A small servo motor stands on an aluminium deck and slides sideways to tension a belt below; this part takes its screws from underneath and moves with it. From the motor's axis, two M4 screws stand at diagonal corners of a 32.5 mm square, either diagonal being possible, and reach 9.5 mm below the deck's top. The part bears upward against a recess 4.8 mm below that top, 41.6 mm wide and 48.6 mm long in the sliding direction. A 15 mm wide notch in the recess's outer end wall lets it reach up to 26.8 mm from the axis. There an M3 screw, lying along the slide 7.8 mm below the deck's top, pulls it outward with 70 N. The motor's pulley, 27 mm in diameter, must pass through the middle, and the belt runs 13.5 mm below the deck's top. Dry room air; 2,000 a year.

The part is a nut that must not turn and a slide that can be pulled. A flat plate does both. At 41 mm square it has 0.3 mm of play on each side of the recess, so the walls stop it turning while the motor's screws are tightened.

I laser-cut it from 6 mm mild steel and tap it in a jig. Steel suits threads that are loosened at every belt change, since the M4 screws engage at most 9.5 - 4.8 = 4.7 mm. The thickness also leaves 1.5 mm above and below the M3 thread in the edge, and the underside stays 2.7 mm above the belt.

A tongue 8 mm wide reaches 6 mm out toward the tension screw. Its thread lies at mid-thickness, and all four corners are tapped although only two are used. The plate therefore fits either side up.

The 30 mm hole passes the pulley with 1.5 mm all round.

The part in OpenSCAD (millimetres):

```openscad
// Nut plate. Takes the motor's screws under the deck, either side up. The tension screw draws it by its tongue.
// z = 0 is its underside, 10.8 mm below the deck's top; Z is the motor's axis, and the tongue points along -X.

$fn = 96;
eps = 0.01;

NUT_PLATE = 41;
NUT_PLATE_R = 4.5;
NUT_PLATE_T = 6;
NUT_PLATE_HOLE_D = 30;
NUT_TONGUE = [6, 8];
FLANGE_CIRCLE = 46;
FLANGE_HOLE = FLANGE_CIRCLE / 2 * cos(45);

MOTOR_SLOTS = [for (sx = [-1, 1], sy = [-1, 1]) [sx * FLANGE_HOLE, sy * FLANGE_HOLE]];
TONGUE_X = -NUT_PLATE / 2 - NUT_TONGUE[0];
TONGUE_R = 1;

module rounded_square(size, r) {
    offset(r = r)
        square([size[0] - 2 * r, size[1] - 2 * r], center = true);
}

module nut_plate_outline() {
    tongue_l = NUT_TONGUE[0] + 2 * TONGUE_R;

    difference() {
        // fillets where the tongue meets the plate
        offset(r = -TONGUE_R) offset(delta = TONGUE_R) {
            rounded_square([NUT_PLATE, NUT_PLATE], NUT_PLATE_R);
            translate([TONGUE_X + tongue_l / 2, 0])
                rounded_square([tongue_l, NUT_TONGUE[1]], TONGUE_R);
        }
        circle(d = NUT_PLATE_HOLE_D);
    }
}

difference() {
    linear_extrude(NUT_PLATE_T)
        nut_plate_outline();

    // motor screws
    for (p = MOTOR_SLOTS)
        translate([p[0], p[1], -eps])
            cylinder(r = 2, h = NUT_PLATE_T + 2 * eps);

    // tension screw
    translate([TONGUE_X - eps, 0, NUT_PLATE_T / 2])
        rotate([0, 90, 0])
            cylinder(r = 1.5, h = -TONGUE_X + eps);
}
```
